A star wheel spins just above a robot's deck, turned by a servo hung below. Two M3 screws for the servo's mount come through the deck from above, where balls roll. This part gets their heads out of the way. Datum: the star's axis at the deck's top; x forward, y left.
- Screws at (0, −51.6) and (−19.1, −19.1); button heads 5.7 mm wide and 1.65 mm high.
- The star's underside is 3.6 mm above the deck and sweeps a 63.5 mm radius. Its hub is solid to a 21.5 mm radius and 10 mm thick.
- The drive shaft's collar is 12 mm in diameter.
- The deck's front edge is at x = 15.8, and 124 mm balls come over it.
- Balls of 80 g roll across all day and mustn't catch.
- Two pieces a year.

Only 3.6 mm lies between deck and star. A cover 2.95 mm thick uses most of it and still leaves 0.65 mm for the star to turn. Counterbores 1.8 mm deep swallow the 1.65 mm screw heads and leave 1.15 mm of plastic under them, clamped flat on the deck.

A 2.95 mm step could hold up a slow ball, so the edges across its path are thinned. At the deck's front edge the cover starts at 0.95 mm and rises to its full height over 6.2 mm. At the rear it falls to 1.35 mm. A nose runs round the star's axis with a 14 mm hole for the 12 mm collar. Its edges aren't thinned: they lie within 19.4 mm of the axis, under the star's hub, where no ball can reach them.

It is printed solid in PETG on its flat underside, which puts the slopes on top without support. The same two screws hold cover and mount, so it needs no fixings of its own.

CAD program (CadQuery, mm):

```python
"""Centre cover. Sinks the screws of the centre star's mount; a ball rolls over its edges.
x runs forward from the deck's rear edge, y to the left from its middle line and z up from its top, so the star's axis is at (260.2, -38.1)."""

from math import cos, radians, sin
import cadquery as cq


def polar(centre, radius, angle):
    return centre[0] + radius * cos(radians(angle)), centre[1] + radius * sin(radians(angle))


GRID = 12.7
PLATE = 6.35  # radius of three outer corners
CLEAR = {3: 3.4, 4: 4.5, 5: 5.5}  # ISO 273, medium
OPENING_X = 276
CENTRE_STAR = (260.2, -3 * GRID)
CENTRE_COVER_T = 2.95
CENTRE_SINK = 1.8
CENTRE_SCREWS = [(CENTRE_STAR[0], -89.7), polar(CENTRE_STAR, 27, 225)]

(x, y), top = CENTRE_STAR, CENTRE_COVER_T

outline = (
    cq.Workplane("XY")
    .polyline([(226, -98), (OPENING_X, -98), (OPENING_X, y - 3), (x + 13, y + 2), (x + 9, y + 18), (x - 9, y + 18), (x - 13, y + 2), (226, y - 3)])
    .close()
    .extrude(top)
    .edges("|Z").edges("<X or <Y").fillet(PLATE)
    .edges("|Z").edges(">Y").fillet(3)
    .edges(cq.selectors.NearestToPointSelector((OPENING_X, y - 3, top / 2))).fillet(2)
)

profile = (
    cq.Workplane("XZ")
    .polyline([(226, 0), (OPENING_X, 0), (OPENING_X, 0.95), (OPENING_X - 3.5, top), (237, top), (233, 1.35), (226, 1.35)])
    .close()
    .extrude(100)
    .edges("|Y").edges(">Z").fillet(10)
    .edges("|Y").edges(cq.selectors.NearestToPointSelector((233, -50, 1.35))).fillet(5)
)

cover = (
    outline.intersect(profile)
    .faces(">Z").workplane(origin=(0, 0, top))
    .pushPoints([CENTRE_STAR]).hole(14)
    .pushPoints(CENTRE_SCREWS).cboreHole(CLEAR[3], 9, CENTRE_SINK)
)

result = cover
```
